Each camera pod of a scanner needs a cap at its rear that holds a cooling fan and a dust filter.

The pod ends in a flat aluminium face, 148 across, with a 96 opening. Behind the face, four bosses for screws, 10 across and 12 deep, stand on a 120 circle at 45°, 135° and so on.

Into the cap go:
- a fan, 60 x 60 x 25, with 4.3 mm holes at 50 x 50;
- a foam disc, 62 across and 8 thick, between fan and outside air.

Some fans blow in, others out; the same cap serves both. Fingers must stay out of the blades. The filter is changed from time to time, with the cap off. The scanner rides on a robot in a hall of up to 45 °C, so keep the cap light. There are three to a scanner, 180 a year.

Fan seat, filter pocket, grille and deep screw wells in one thin shell would need a complicated mould, and 180 a year don't pay for one. Printed in PA12 powder, the cap is one light piece without supports.

It is 144 across, just inside the pod's edge, and 58 deep. A square block in its floor has a round pocket, 62 by 8, so the fan itself traps the filter. The fan's four screws cut their own threads in 2.8 mm holes, which leave 3 mm of wall to the pocket.

Seven slots, 3 mm wide, form the grille in a 3 mm end wall. They pass air either way and are too narrow for a finger.

Four M3 screws go down wells about 45 deep and bear on 4 mm of nylon right at the pod's face, so short screws do and no long column is squeezed. On the side toward the fan, each well's wall stands on a foot, 14 wide and up to 5 high, that runs down into the sloping floor. Without it the round wall would stop short of the floor and leave a slit up to 1.4 mm high and 6 wide, through which air would get past the filter. The foot lies wholly inside, so the cap's outside stays smooth. Twenty grooves round the side are 3 deep and leave 3 mm of wall.

The model, in build123d:

```python
"""Rear cap. z counts forward along the pod's axis from the pod's front: the pod's rear face lies at z = -155, the cap's outer end at -213."""

import math
from functools import cache
from typing import NamedTuple
from build123d import *

FLAT = Plane.XY
PITCH = {3: 0.5, 4: 0.7, 5: 0.8, 6: 1, 8: 1.25, 10: 1.5, 12: 1.75, 16: 2, 20: 2.5}
TAP_DRILL = {3: 2.5, 4: 3.3, 5: 4.2, 6: 5, 8: 6.8, 10: 8.5, 12: 10.2, 16: 14, 20: 17.5}
CLEARANCE = {3: 3.6, 4: 4.5, 5: 5.5, 6: 6.6, 8: 9, 10: 11, 12: 13.5, 16: 17.5, 20: 22}
COUNTERBORE = {3: 6.5, 4: 8, 5: 10, 6: 11, 8: 15, 10: 18, 12: 20, 16: 26, 20: 36}
GREASE_PORT = (10, 1, 10)  # M10 x 1: diameter, pitch, depth of the thread
DRILL_POINT = 118
UNDER_REAMER = {"ream": 2, "ream in jig": 0.5}  # how much deeper the drill goes
CENTRE = ((0, 0),)
FOOT = (Align.CENTER, Align.CENTER, Align.MIN)
CUT = Mode.SUBTRACT


def polar(r, angle):
    return r * math.cos(math.radians(angle)), r * math.sin(math.radians(angle))


def ring(d, count, start=0, centre=(0, 0)):
    """Points evenly spaced on a circle."""
    return tuple((centre[0] + x, centre[1] + y) for x, y in (polar(d / 2, start + 360 * k / count) for k in range(count)))


def corners(w, h, centre=(0, 0)):
    return tuple((centre[0] + x * w / 2, centre[1] + y * h / 2) for x, y in ((1, 1), (-1, 1), (-1, -1), (1, -1)))


def placed(location, plane=FLAT):
    """A plane, as it lies after a move."""
    return Plane(location * plane.location)


def lead_in(d):
    return 1 if d > 100 else 0.5


class Cut(NamedTuple):
    """A machined feature. It starts at height z over the plane, on a surface that looks along the normal (way 1) or against it (-1).
    kind: face (d wide), seat (a bore that fits; inner: the opening in its floor), pocket (a bore with play), slot (between two spots),
    drill, through, sink, ream, ream in jig (to the drill's cone), tap, tap through, port (drilled into a gear room and tapped for a plug)."""
    kind: str
    on: Plane
    z: float
    way: int
    d: float
    depth: float = 0
    at: tuple = CENTRE
    inner: float = 0


def mouths(frame, *patterns):
    """The places of holes or screws, each with its z looking out."""
    return [frame * one.on.location * Pos(x, y, one.z) * Rot(0 if one.way > 0 else 180, 0, 0) for one in patterns for x, y in one.at]


class Screws(NamedTuple):
    """A pattern of cap screws: heads bear at height z over the plane, on its side way, and clamp grip."""
    size: float
    length: float
    on: Plane
    z: float
    way: int
    at: tuple
    grip: float
    sunk: float = 0

    def places(self, frame):
        return mouths(frame, self)

    def holes(self, on=None):
        on, top = on or self.on, self.z + self.way * self.sunk
        sinks = [Cut("sink", on, top, self.way, COUNTERBORE[self.size], self.sunk, self.at)] if self.sunk else []
        return [*sinks, Cut("through", on, top, self.way, CLEARANCE[self.size], self.sunk + self.grip, self.at)]

    def taps(self, on=None, through=0):
        depth = through or math.ceil(self.length - self.grip + 1.5 * PITCH[self.size])
        return [Cut("tap through" if through else "tap", on or self.on, self.z - self.way * self.grip, self.way, self.size, depth, self.at)]

    def pilots(self, on=None):
        """Holes in plastic for screws that cut their own thread."""
        return [Cut("sink", on or self.on, self.z - self.way * self.grip, self.way, round(0.8 * self.size, 1), self.length - self.grip + 2, self.at)]


def outline(points, r=0, inset=0):
    """A sketch of a polygon with round corners."""
    with BuildSketch() as sketch:
        Polygon(*points, align=None)
        if inset:
            offset(amount=-inset, kind=Kind.INTERSECTION)
        if r:
            fillet(sketch.vertices(), r)
    return sketch.sketch


def prism(on, points, z0, z1, r=0, inset=0, mode=Mode.ADD):
    extrude(on.offset(z0) * outline(points, r, inset), z1 - z0, dir=on.z_dir, mode=mode)


def drum(on, d, z0, z1, at=CENTRE, mode=Mode.ADD):
    with Locations(*[on.location * Pos(x, y, min(z0, z1)) for x, y in at]):
        Cylinder(d / 2, abs(z1 - z0), align=FOOT, mode=mode)


def spun(points, on=FLAT, mode=Mode.ADD):
    """Revolves a section of (radius, height) about the plane's normal."""
    revolve(on.location * Plane.XZ.location * outline(points), Axis(on.origin, on.z_dir), mode=mode)


@cache
def hole_shape(kind, d, depth):
    point = math.tan(math.radians(90 - DRILL_POINT / 2))
    section = [(0, 0), (d / 2, 0), (d / 2, -depth), (0, -depth)]
    if kind == "drill":
        section[-1] = (0, -depth - point * d / 2)
    if kind in ("tap", *UNDER_REAMER):
        core, deep = (TAP_DRILL[d] / 2, depth + math.ceil(3 * PITCH[d])) if kind == "tap" else (d / 2 - 0.1, depth + UNDER_REAMER[kind])
        section[-1:] = [(core, -depth), (core, -deep), (0, -deep - point * core)]
    if kind == "port":
        core, threaded = (d - GREASE_PORT[1]) / 2, GREASE_PORT[2]
        section[2:] = [(d / 2, -threaded), (core, -threaded), (core, -depth), (0, -depth - point * core)]
    if kind == "seat":
        section[1:2] = [(d / 2 + lead_in(d), 0), (d / 2, -lead_in(d))]
    with BuildPart() as hole:
        spun(section)
    return hole.part


def machine(cuts):
    """Takes the seats and holes out of the part."""
    for cut in cuts:
        if cut.kind == "slot":
            start, end = (cut.on.from_local_coords((*spot, cut.z)) for spot in cut.at)
            with BuildSketch(Plane(origin=(start + end) / 2, x_dir=end - start, z_dir=cut.on.z_dir)) as slot:
                SlotCenterToCenter((end - start).length, cut.d)
            extrude(slot.sketch, amount=-cut.way * cut.depth, mode=CUT)
        elif cut.kind != "face":
            shape = hole_shape(cut.kind, cut.d, cut.depth)
            with Locations(*mouths(Location(), cut)):
                add(shape, mode=CUT)


POD_LENGTH = 155
CAP_SCREWS = Screws(3, 10, FLAT, -POD_LENGTH - 4, -1, ring(120, 4, 45), 4, 56)
FAN_SIDE, FAN_T, FAN_HOLES, CAP_END = 60, 25, 50, -POD_LENGTH - 58
FAN_SEAT, FILTER_D = CAP_END + 11, 62  # the fan holds the filter in its pocket
FAN_SCREWS = Screws(3.5, 32, FLAT, FAN_SEAT + FAN_T, 1, corners(FAN_HOLES, FAN_HOLES), FAN_T)


@cache
def make_rear_cap():
    top = -POD_LENGTH
    with BuildPart() as cap:
        spun([(0, CAP_END), (46, CAP_END), (66, CAP_END + 12), (72, CAP_END + 20), (72, top), (50, top), (50, top - 4), (66, top - 4), (66, CAP_END + 21), (62, CAP_END + 14), (45, CAP_END + 3), (0, CAP_END + 3)])
        drum(FLAT, 12, CAP_END + 12, top, CAP_SCREWS.at)
        for angle in range(45, 360, 90):  # a foot closes each screw well down to the sloping floor, so that no air passes the filter
            prism(placed(Rot(0, 0, angle), Plane.XZ), ((53, CAP_END + 7), (62, CAP_END + 13), (53, CAP_END + 13)), -7, 7)
        prism(FLAT, corners(FAN_SIDE + 6, FAN_SIDE + 6), CAP_END + 3, FAN_SEAT, r=7)
        drum(FLAT, FILTER_D, CAP_END + 3, FAN_SEAT, mode=CUT)
        for angle in range(0, 360, 15):  # grooves round the side, none beside a screw well
            if angle % 90 != 45:
                prism(placed(Rot(0, 0, angle)), corners(8, 4, (73, 0)), CAP_END + 10, top - 8, mode=CUT)
        for y in range(-18, 19, 6):  # the fan's grille
            prism(FLAT, corners(2 * math.sqrt(27 ** 2 - y * y), 3, (0, y)), CAP_END, CAP_END + 3, mode=CUT)
        machine([*CAP_SCREWS.holes(), *FAN_SCREWS.pilots()])
    return cap.part


result = make_rear_cap()
```
